A servo's small brushed motor needs a pinion on its shaft. Datum: the motor's front face, z along the shaft; mm.
- Shaft: 1.0 across, with a straight knurl 1.1 across and 0.8 long. The motor's nose ends at z 0.7 and the shaft at z 2.0.
- Mates with a nylon wheel: 38 teeth, module 0.3, 20°, tip 11.84, root 10.5, centres 7.1, z 1.05 to 1.85. Ratio 9:38.
- Goes in with the motor through a 4.04 bore, closed at z 2.2.
- 2.25 N mm at stall; 17,500 rpm at 4.8 V and about 22,000 at 6 V.
- Starts and reverses constantly, and may not slip on the shaft.
- 100,000 a year.

Nine teeth of 0.3 module leave little metal, and the shaft's knurl has to bite without splitting it. Free-cutting brass suits both needs. The blank is turned and drilled from rod, then hobbed.

Nine teeth at 20° would be undercut without a profile shift of about 0.47 module. I use 0.55, with the tips cut to a diameter of 3.55 mm. That passes the 4.04 mm bore with about 0.25 mm a side.

The root circle is 2.21 mm, which keeps 0.075 mm clear of the wheel's tips. Over the 1 mm bore it leaves 0.6 mm of wall. The knurl stands 0.05 mm a side into that wall and carries the torque.

The pinion is 1.2 mm long, from z 0.8 to 2.0. It covers the wheel's 0.8 mm face with some to spare at both ends, and clears the motor's nose by 0.1 mm. A 0.1 mm chamfer at one end of the bore starts it on the shaft.

The model, in FreeCAD:

```python
"""Motor pinion. Here z 0 is its outer end, at the brief's z 2.0, and z runs toward the motor: the chamfered end, z 1.2, is at the brief's z 0.8."""

import FreeCAD as App
import Part
from FreeCAD import Vector
from math import acos, cos, hypot, pi, radians, sin, tan


class Teeth:
    def __init__(self, count, shift, tip_d):
        self.count, self.shift, self.tip_d = count, shift, tip_d


class Mesh:
    def __init__(self, module, pressure_angle, backlash, centres, pinion, wheel):
        self.module, self.pressure_angle, self.backlash = module, pressure_angle, backlash
        self.centres, self.pinion, self.wheel = centres, pinion, wheel


MIDDLE_X, MOTOR_X = 0.7, -6.4
MESH_1 = Mesh(0.3, 20, 0.16, MIDDLE_X - MOTOR_X, Teeth(9, 0.55, 3.55), Teeth(38, -0.48, 11.84))
PINION_FACE = 1.2
PINION_BORE = 1
PINION_CHAMFER = 0.1


def bore(d, mouth, end, lead_in):
    """A straight hole from its chamfered mouth down to its end."""
    hole = Part.makeCylinder(d / 2, mouth - end, Vector(0, 0, end))
    chamfer = Part.makeCone(d / 2, d / 2 + lead_in, lead_in, Vector(0, 0, mouth - lead_in))
    return [hole, chamfer]


def root_d(mesh, mate):
    """Root diameter of the gear that runs with mate, whose tips it clears by a quarter of the module."""
    return 2 * mesh.centres - mate.tip_d - mesh.module / 2


def involute(mesh, teeth, mate, first):
    """Outline of an involute spur gear with fully rounded roots; its first tooth points along the angle first."""
    count, module = teeth.count, mesh.module
    angle, pitch_r = radians(mesh.pressure_angle), module * count / 2
    base_r = pitch_r * cos(angle)
    tip_r, root_r = teeth.tip_d / 2, root_d(mesh, mate) / 2
    thickness = module * (pi / 2 + 2 * teeth.shift * tan(angle) - mesh.backlash / 2)

    def roll(r):
        return acos(min(base_r / r, 1))

    def half_tooth(r):
        return thickness / (2 * pitch_r) + tan(angle) - angle - tan(roll(r)) + roll(r)

    def point(r, tooth, side):
        turn = radians(first) + 2 * pi * tooth / count + side * half_tooth(r)
        return Vector(r * cos(turn), r * sin(turn), 0)

    # each gap ends in one arc that is tangent to both flanks
    foot_r = root_r
    for _ in range(6):
        half_gap = pi / count - half_tooth(foot_r)
        across = foot_r * sin(half_gap)
        foot_r = hypot(root_r + across * tan(pi / 4 - (half_gap + roll(foot_r)) / 2), across)
    start_r = max(base_r, foot_r)
    radii = [start_r + (tip_r - start_r) * (k / 4) ** 1.5 for k in range(5)]

    def flank(tooth, side):
        """Edges of one flank, from its foot to its tip."""
        curve = Part.BSplineCurve()
        curve.interpolate([point(r, tooth, side) for r in radii])
        if foot_r < start_r:
            line = Part.LineSegment(point(foot_r, tooth, side), point(start_r, tooth, side))
            return [line.toShape(), curve.toShape()]
        return [curve.toShape()]

    outline = []
    for k in range(count):
        outline += flank(k, -1)
        outline.append(Part.Arc(point(tip_r, k, -1), point(tip_r, k, 0), point(tip_r, k, 1)).toShape())
        outline += flank(k, 1)[::-1]
        outline.append(Part.Arc(point(foot_r, k, 1), point(root_r, k + 0.5, 0), point(foot_r, k + 1, -1)).toShape())
    return Part.Face(Part.Wire(outline))


# Hobbed brass, pressed onto the shaft's knurl
gear = involute(MESH_1, MESH_1.pinion, MESH_1.wheel, first=0).extrude(Vector(0, 0, PINION_FACE))
for tool in bore(PINION_BORE, PINION_FACE, 0, PINION_CHAMFER):
    gear = gear.cut(tool)

result = gear
Part.show(result)
```
